Rain must not enter a robot's body under its removable lid. Datum: centre of the seat.

- The seat's flat runs round the body from x = ±393.5 to ±415 and from y = ±186.5 to ±205.5.
- Two cross members, with flats 14 mm wide, cross it at x = ±121 and support the lid.
- Spacer heads, 10 mm across, hold the lid 2 mm above the seat. They stand at x = 0, ±201.5, ±403 with y = ±196, and at (±403, 0).
- 5 mm adjuster holes at (-215, -197.5) and (215, 197.5) stay open.
- The lid comes off for service, and the seal stays on the body.
- 60 a year, without cutting dies.

The spacers fix the gap at 2 mm, so 3 mm foam is squeezed by a third whatever the screw torque. Self-adhesive EPDM stands the weather and stays on the body when the lid is lifted. A laser cuts it from sheet without a die.

It is one piece, 830 x 411 mm, so the frame has no joints to leak. Three windows, each 373 mm wide, open the bays and leave 14 mm strips on the cross members, where the lid would otherwise hang 2 mm clear.

Holes of 10.5 mm clear the spacer heads. On the long sides they leave 4.25 mm of foam inside and outside each head, so the seal runs on past every screw. Two 5 mm holes match the adjusters.

The part in FreeCAD (millimetres):

```python
"""Deck gasket. Lies on the flanges and cross members, round the heads of the rivet nuts."""

import FreeCAD as App
import Part
from FreeCAD import Vector

WHEELBASE = 618
AXLE_X = WHEELBASE / 2
SHEET, BEND_R = 2.5, 2.5
CORNER_R = BEND_R + SHEET
DECK_L = 844
DECK_W = 430
DECK_PLAY = 2
TUB_L, TUB_W = DECK_L - 2 * (SHEET + DECK_PLAY), DECK_W - 2 * (SHEET + DECK_PLAY)
GASKET_T = 3
WALL_S = TUB_W / 2
END_X = TUB_L / 2
TOP_FLANGE = 24
SCREW_X, SCREW_Y = 403, 196
SIDE_SCREWS = [(k * SCREW_X / 2, side * SCREW_Y) for k in range(-2, 3) for side in (-1, 1)]
DECK_SCREWS = SIDE_SCREWS + [(-SCREW_X, 0), (SCREW_X, 0)]
RIVET_HEAD_D = 10
CROSS_X = 121
CROSS_W = 24
IDLER_X = 80 - AXLE_X
POST_S = WALL_S - TOP_FLANGE
POST_T = 6
LEAD_X = 14
LEAD_S = POST_S + POST_T + 5
KEY_HOLE = 5
KEY_HOLES = [(k * (IDLER_X + LEAD_X), k * -LEAD_S) for k in (1, -1)]  # a hexagon key reaches each lead screw through one
CROSS_WEB_L = TUB_W - 2 * TOP_FLANGE


def rounded_plate(x, length, width, radius):
    plate = Part.makeBox(length, width, GASKET_T, Vector(x - length / 2, -width / 2, 0))
    corners = [e for e in plate.Edges if e.BoundBox.ZLength > GASKET_T / 2]
    return plate.makeFillet(radius, corners)


inner = END_X - TOP_FLANGE
bays = [(0, 2 * CROSS_X - CROSS_W + 2 * CORNER_R)]
bays += [(side * (inner + CROSS_X + CROSS_W / 2 - CORNER_R) / 2, inner - CROSS_X - CROSS_W / 2 + CORNER_R) for side in (-1, 1)]

gasket = rounded_plate(0, TUB_L - 2 * SHEET, TUB_W - 2 * CORNER_R, 3)
openings = [rounded_plate(x, length, CROSS_WEB_L, 3) for x, length in bays]
openings += [Part.makeCylinder(RIVET_HEAD_D / 2 + 0.25, GASKET_T, Vector(x, y, 0)) for x, y in DECK_SCREWS]
openings += [Part.makeCylinder(KEY_HOLE / 2, GASKET_T, Vector(x, y, 0)) for x, y in KEY_HOLES]

result = gasket.cut(openings)
Part.show(result)
```
